A nitrogen regulator senses its outlet, 1 bar, on a welded bellows; this piston closes the bellows' top and pulls a poppet onto its seat. Heights count from the regulator's underside. The bellows, 22 mm outside and 14 mm inside, ends at 33 mm. Above, the piston works in a 23 mm bore and, when open, stops on a step at 36 mm that narrows to 18 mm. It moves down 1.2 mm to shut. A spring, 9.6 mm inside and 12 mm outside, pushes up with 29 N from inside the bellows. A plug with a 4 mm hole from 1 to 7 mm can guide it. The poppet's M3 thread, 7.5 mm long, is tightened from above with 0.2 N m, and the bellows must not be twisted. 100 a year.

Nothing may rub in the gas, so the guide belongs inside the bellows, on the air side. A stem of 3.92 mm runs down to a height of 2 mm and slides in the plug's hole.

The head is a disc 22 mm across and 3 mm thick. It matches the bellows' edge for welding, clears the bore by 0.5 mm a side and meets the step when open.

The M3 thread is deeper than the head is thick, and the slim stem has no wall to hold it. A hexagon 7 mm across flats therefore joins the two over 9 mm. It surrounds the thread, centres the spring with corners 8.1 mm across, and gives a deep socket something to hold while the poppet is tightened, so the bellows takes no torque.

316L welds to the bellows and suits clean gas. Stem and rim are turned in one chucking so they run true; the hexagon is milled last.

The part in CadQuery (millimetres):

```python
"""Regulator piston. It closes the bellows; its stem is guided in the plug under the spring, so that nothing rubs in the gas."""

import math
import cadquery as cq

LEAD_IN = 0.5
SLIP = 0.04  # comes off a shaft that slips into a reamed or bored hole
POPPET_THREAD = (3, 0.5)  # diameter, pitch
POPPET_THREAD_L = 7.5
SENSING_D = 22
SENSING_Z = 33
SENSING_TOP = 36
SENSING_BOSS = (7, 24)
SENSING_STEM = 4
SENSING_FOOT = 2


def turned(*profile):
    """A closed profile of (diameter, z), turned about z."""
    points = [(d / 2, z) for d, z in profile]
    return cq.Workplane("XZ").polyline(points).close().revolve(360, (0, 0, 0), (0, 1, 0))


def hexagon(across_flats, z0, z1):
    across_corners = across_flats / math.cos(math.pi / 6)
    return cq.Workplane("XY", origin=(0, 0, z0)).polygon(6, across_corners).extrude(z1 - z0)


def tapped(body, thread, depth):
    """A blind thread, drilled two pitches deeper."""
    d, pitch = thread
    return (
        body.faces(">Z").workplane().hole(d, depth)
        .faces(">Z").workplane().hole(d - pitch, depth + 2 * pitch)
    )


(boss, boss_z), stem = SENSING_BOSS, SENSING_STEM - 2 * SLIP
piston = turned((0, SENSING_FOOT), (stem - 2 * LEAD_IN, SENSING_FOOT), (stem, SENSING_FOOT + LEAD_IN), (stem, SENSING_Z),
                (SENSING_D, SENSING_Z), (SENSING_D, SENSING_TOP), (0, SENSING_TOP))
piston = piston.union(hexagon(boss, boss_z, SENSING_Z))
piston = tapped(piston, POPPET_THREAD, POPPET_THREAD_L + 1)

result = piston
```
